Two of these blades make one small drone rotor that turns anticlockwise seen from above. Each swings freely on a pivot 4.8 mm from the rotor's axis, on top of a motor bell 16.4 mm across, and must fold back over the bell. The pivot is a shoulder 3 mm across and 2.8 mm long, under a 4.6 mm head; the twin's pivot is 9.6 mm away. At 9,500 rpm a pair should lift 0.68 N for 6.5 mN·m. The body of the drone begins about 64 mm from the rotor's axis. Two of the drone's four rotors turn this way; the other two turn clockwise, with mirror-image blades on the same pivots. Blades hit furniture and fingers, and customers replace them at home. The yearly need is 800,000.

Knocks decide the material: PA6 bends and springs back where a stiffer plastic chips. Injection moulding gives the twisted shape at no extra cost per piece.

I take the tip to 54 mm from the pivot, 58.8 mm from the rotor's axis, since a larger disc needs less power. The chord grows to 14 mm near 22 mm out and narrows to 4.5 mm at the tip. The pitch falls from about 17° there to 10° at the tip, where the air comes faster. The trailing edge drops below the bell's top only from about 10 mm out, so the folded blade clears the bell.

The hub is 6.4 mm across and 2.6 mm high with a 3.2 mm hole, so it swings with 0.2 mm of end play. A blade of about 0.6 g pulls with some 17 N at full speed. Over the 8 mm² beside the hole that is 2 MPa, so wear and knocks matter more than strength.

The mirror image fits the same pivot, and without a mark a customer could easily take one for the other. A rotor with the wrong blades has little lift or pushes down, and the drone tips over at take-off. So this blade bears a letter B, 3 mm tall and raised 0.2 mm, on its upper face 12 mm from the pivot, clear of the screw's head. The customer matches it to the old blade or to its twin. I ask the designer of the mirror image for an A of the same size in the same place.

The model, in FreeCAD:

```python
"""Blade B."""

import FreeCAD as App
import Part
from FreeCAD import Vector

PLAY = 0.1  # a side, between mouldings that run or nest
BLADE_HUB_D = 6.4
BLADE_HUB_H = 2.6
BLADE = [  # along, y of the leading and of the trailing edge, z of the same two, greatest thickness
    (1.8, -2.2, 2.2, 1.3, 1.3, 1.9), (4, -3.4, 3.1, 1.7, 1.0, 1.7), (6.5, -4.6, 4.2, 2.2, 0.7, 1.4), (9.5, -5.4, 5.5, 2.8, 0.4, 1.2),
    (13.5, -5.8, 6.9, 3.2, -0.3, 1.1), (18, -5.9, 7.9, 3.3, -1.0, 1.0), (22.5, -5.8, 8.3, 3.2, -1.1, 0.95), (27, -5.6, 8.4, 3.1, -0.9, 0.9),
    (32, -5.3, 8.1, 3.0, -0.5, 0.9), (37.5, -4.8, 7.4, 2.9, 0.1, 0.85), (43, -4.2, 6.2, 2.8, 0.6, 0.8), (48, -3.4, 4.6, 2.7, 1.2, 0.8),
    (52, -2.8, 3.2, 2.6, 1.5, 0.75), (54, -2.3, 2.2, 2.5, 1.7, 0.75),
]
BLADE_LAND, BLADE_CAMBER, BLADE_SHARES = 0.45, 0.05, (0, 0.12, 0.35, 0.65, 0.88, 1)
SCREW_SHOULDER_D = 3
MARK_AT, MARK_RISE = (12, 0), 0.2  # the letter B, which tells the blade from its mirror image
MARK = [(-1, -1.5), (0.6, -1.5), (1, -1.1), (1, -0.4), (0.7, 0), (1, 0.4), (1, 1.1), (0.6, 1.5), (-1, 1.5)]
MARK_EYE, MARK_EYE_PITCH = (1, 0.75), 1.25  # its two openings


def blade_middle(x, lead, trail, z_lead, z_trail, thick):
    """Points of the cambered middle line at one station; the thick root has no camber."""
    chord = trail - lead
    camber = BLADE_CAMBER * chord if thick < 1.5 else 0
    return [Vector(x, lead + chord * share, z_lead + (z_trail - z_lead) * share + camber * 4 * share * (1 - share)) for share in BLADE_SHARES]


def spline(points):
    curve = Part.BSplineCurve()
    curve.interpolate(points)
    return curve.toShape()


def blade_section(*row):
    halves = [Vector(0, 0, (BLADE_LAND + (row[-1] - BLADE_LAND) * (1 - (1 - 2 * share) ** 4)) / 2) for share in BLADE_SHARES]
    middle = blade_middle(*row)
    top = [p + half for p, half in zip(middle, halves)]
    under = [p - half for p, half in zip(middle, halves)]
    return Part.Wire([
        spline(top),
        Part.LineSegment(top[-1], under[-1]).toShape(),
        spline(under[::-1]),
        Part.LineSegment(under[0], top[0]).toShape(),
    ])


def make_blade_a():
    """Turns clockwise from above. The pivot is the origin, the bell's top is z = 0."""
    blade = Part.makeLoft([blade_section(*row) for row in BLADE], True, False, False, 8)
    blade = blade.fuse(Part.makeCylinder(BLADE_HUB_D / 2, BLADE_HUB_H)).removeSplitter()
    return blade.cut(Part.makeCylinder(SCREW_SHOULDER_D / 2 + PLAY, BLADE_HUB_H)).removeSplitter()


piece = make_blade_a()
other = piece.mirror(Vector(0, 0, 0), Vector(0, 1, 0))

# The letter is added after mirroring, so that it reads rightly; it follows the upper face
outline = [Vector(MARK_AT[0] + x, MARK_AT[1] + y, 0) for x, y in MARK]
letter = Part.Face(Part.makePolygon(outline + outline[:1])).extrude(Vector(0, 0, 2 * BLADE_HUB_H))
for side in (-1, 1):
    corner = Vector(MARK_AT[0] - MARK_EYE[0] / 2, MARK_AT[1] + side * MARK_EYE_PITCH / 2 - MARK_EYE[1] / 2, 0)
    letter = letter.cut(Part.makeBox(MARK_EYE[0], MARK_EYE[1], 2 * BLADE_HUB_H, corner))
letter = letter.common(other.translated(Vector(0, 0, MARK_RISE)))

result = other.fuse(letter).removeSplitter()
Part.show(result)
```
